- Clamps a lip seal and its thin spring expander to one face of an actuator's vane, and takes the blow when the vane reaches its end stop.
- Datum: shaft axis x = 0, vane pointing to −x, mid-height y = 0.
- Beneath it: the expander's flat, 39.0 × 15.2 mm, centred at x = −13.1. At least 1 mm of its edge must stay free to flex.
- M2.5×14 bolts at x = −2 and −20. They pass through both plates, 8.1 mm of vane and seals, and a 2 mm nut.
- Stop: the flat end of an M3 screw, 2.3 mm across, at x = −28.0 and y = 4.6. It presses with 87 N at rest and up to 150 N at 7 bar.
- Moist compressed air, grease, 500,000 blows.
- 10,000 pieces a year, for both faces of the vane.

The stop screw strikes the same spot half a million times, in moist air. That asks for a hard stainless sheet, so I stamp the plate from 301 spring strip. The contact pressure is 150 / (π/4 × 2.3²) = 36 MPa.

The plate measures 36.5 × 12.7 mm, with 1.5 mm corner radii. This leaves about 1.3 mm of the expander free all round. It still reaches past the stop: the screw's end lies 0.6 mm inside the long edge and 2.1 mm inside the short one.

At 1.5 mm thick, two plates, the stack and the nut take 13.1 mm of the 14 mm bolt, so the nut is fully engaged.

The outline is symmetric about the vane's long axis, so one plate fits either face and one die makes both. The two 2.7 mm holes clear the bolts.

The part in CadQuery (millimetres):

```python
"""Side plate. Clamps seal and expander, and meets the stop screw; the seal's web, on the solid vane behind it, cushions the blow"""

import math
import cadquery as cq

CLEARANCE = {2.5: 2.7, 3: 3.4, 4: 4.5}
CHAMBER_R, TAIL_R, CHAMBER_HALF = 35.0, 10.0, 9.5
CHAMBER_DRAFT = 1.5
VANE_HALF = 3.2
VANE_BOLTS = (-2.0, -20.0)
VANE_BOLT_D = 2.5
SEAL_DEPTH = 2.2
LIP_PRELOAD = 0.25
PLATE_T, PLATE_INSET, PLATE_CORNER = 1.5, 3.4, 1.5


def tan(degrees):
    return math.tan(math.radians(degrees))


LIP_OFFSET = VANE_HALF + SEAL_DEPTH
LIP_TIP = -math.sqrt((CHAMBER_R + LIP_PRELOAD) ** 2 - LIP_OFFSET**2)
LIP_TAIL = math.sqrt((TAIL_R + LIP_PRELOAD) ** 2 - LIP_OFFSET**2)
LIP_HALF = CHAMBER_HALF + LIP_PRELOAD
PADDLE_X, PADDLE_HALF = (LIP_TIP + LIP_TAIL) / 2, (LIP_TAIL - LIP_TIP - CHAMBER_HALF * tan(CHAMBER_DRAFT)) / 2


def bolt_points():
    return [(x, 0) for x in VANE_BOLTS]


plate = (
    cq.Workplane("XY")
    .center(PADDLE_X, 0)
    .rect(2 * (PADDLE_HALF - PLATE_INSET), 2 * (LIP_HALF - PLATE_INSET))
    .extrude(PLATE_T)
    .edges("|Z")
    .fillet(PLATE_CORNER)
)
bolt_holes = (
    cq.Workplane("XY")
    .pushPoints(bolt_points())
    .circle(CLEARANCE[VANE_BOLT_D] / 2)
    .extrude(PLATE_T)
)

result = plate.cut(bolt_holes)
```
